- Closes the top of a drone's converter housing and guides its leads up toward the centre plate.
- Datum: centre of the housing's top face; x across, y lengthwise.
- Housing outline: 190 x 280 mm, corner radius 41.5.
- M4 threads in the converters below at x ±47.5, y ±80, reached by a key from above.
- Centre plate's underside: 65 mm above the datum. The two must not touch, as they move against each other. The plate's M6 screw heads hang 3.3 mm below it, two of them at x 59, y ±95.5.
- Four power leads of 9.5 mm and two supply leads of 4 mm rise within x ±63, y ±65.
- Data leads rise at x 0, y 108, and the payload's supply at x −22, y 108.
- A battery's side stands at x −103, up to 40 mm above the datum.
- Spray, vibration, warm air. Flown weight. 60 a year.

The hood has to shrink from the housing's outline to a neck round the leads within 57 mm, which leaves 8 mm under the plate. Two corners set this height: there the neck's rim lies right under two of the plate's screw heads. A neck of 61 mm would stay 4 mm under the plate but only 0.7 mm under these heads, and would knock against them in flight. At 57 mm there are 4.7 mm between them. The hood draws in over the first 29 mm to 140 x 200 mm and then rises straight. That is a double-curved shell. At 60 a year I print it from PA12 powder, since a mould would not pay.

The wall is about 2 mm at its thinnest, just above the floor and on the slope at the two ends, and grows to 4.5 mm in the neck, whose free edge has nothing else to stiffen it. A 3 mm floor carries the four screws. The neck is open at the top and wide enough inside for a key to reach them.

A window of 126 x 130 mm in the floor passes the power leads. Two 12 mm holes at y 108 keep data and payload leads apart from them.

CAD program (CadQuery, mm):

```python
"""Converter hood."""

import cadquery as cq

Z = cq.Vector(0, 0, 1)
CLEAR = {3: 3.4, 4: 4.5, 5: 5.5, 6: 6.6, 8: 9}  # ISO 273 medium
ARM_HEIGHT = 870
SOCKET_WALL = 4
INNER_TUBE = 50
ROOT = INNER_TUBE + 2 * SOCKET_WALL
CROSS_HEIGHT = 580
DECK = 4
DECK_UNDER = ARM_HEIGHT - ROOT / 2 - DECK
RAIL_TOP = 20
TRAY = 5
TRAY_TOP = CROSS_HEIGHT + RAIL_TOP + TRAY
HOUSING_HALF = (95, 140)
HOUSING_ROUND = 40
HOUSING_HIGH = 167
SHEET = 1.5
MODULE_SIZE = (92, 196)
MODULE_X = HOUSING_HALF[0] - SHEET - MODULE_SIZE[0] / 2
MODULE_TOP_Y = 80
HOOD_WAY, HOOD_WAY_AT = 12, [(0, 108), (-22, 108)]  # for fibre and Ethernet; for the payload's supply
HOOD_ROWS = [(0, 0, 0), (10, 2, 3), (19, 9, 12), (25, 19, 27), (29, 25, 40)]  # height, and how far each side has drawn in
HOOD_WALL, HOOD_FLOOR = 2.5, 3
HOOD_HIGH = DECK_UNDER - TRAY_TOP - HOUSING_HIGH - 8  # the plate's screw heads hang 3.3 into this gap, over the neck's rim

(long, wide), neck = HOUSING_HALF, HOOD_ROWS[-1]


def ring(row, wall, lift=0):
    face = cq.Face.makePlane(2 * (wide - row[2] - wall), 2 * (long - row[1] - wall))
    face = face.fillet2D(HOUSING_ROUND + SHEET - row[1] * 0.6 - wall, face.Vertices())
    return face.moved(cq.Location((0, 0, row[0] + lift))).outerWire()


outer = [ring(row, 0) for row in HOOD_ROWS]
inner = [
    ring(row, HOOD_WALL * (1 + 0.25 * k), HOOD_FLOOR if k == 0 else -0.3 * k)
    for k, row in enumerate(HOOD_ROWS[:-1])
] + [ring(neck, HOOD_WALL + 2, -1.5)]
throat = ring(neck, HOOD_WALL + 2, -3)

openings = (
    cq.Sketch()
    .rect(126, 130)
    .vertices()
    .fillet(12)
    .reset()
    .rarray(2 * MODULE_X, 2 * MODULE_TOP_Y, 2, 2)
    .circle(CLEAR[4] / 2)
    .reset()
    .push(HOOD_WAY_AT)
    .circle(HOOD_WAY / 2)
    .reset()
)

hood = (
    cq.Workplane(obj=cq.Solid.makeLoft(outer))
    .union(cq.Workplane(obj=cq.Solid.extrudeLinear(outer[-1], [], Z * (HOOD_HIGH - neck[0]))))
    .cut(cq.Workplane(obj=cq.Solid.makeLoft(inner)))
    .cut(cq.Workplane(obj=cq.Solid.extrudeLinear(throat, [], Z * HOOD_HIGH)))
    .cut(cq.Workplane("XY").placeSketch(openings).extrude(HOOD_FLOOR + 1))
)

result = hood
```
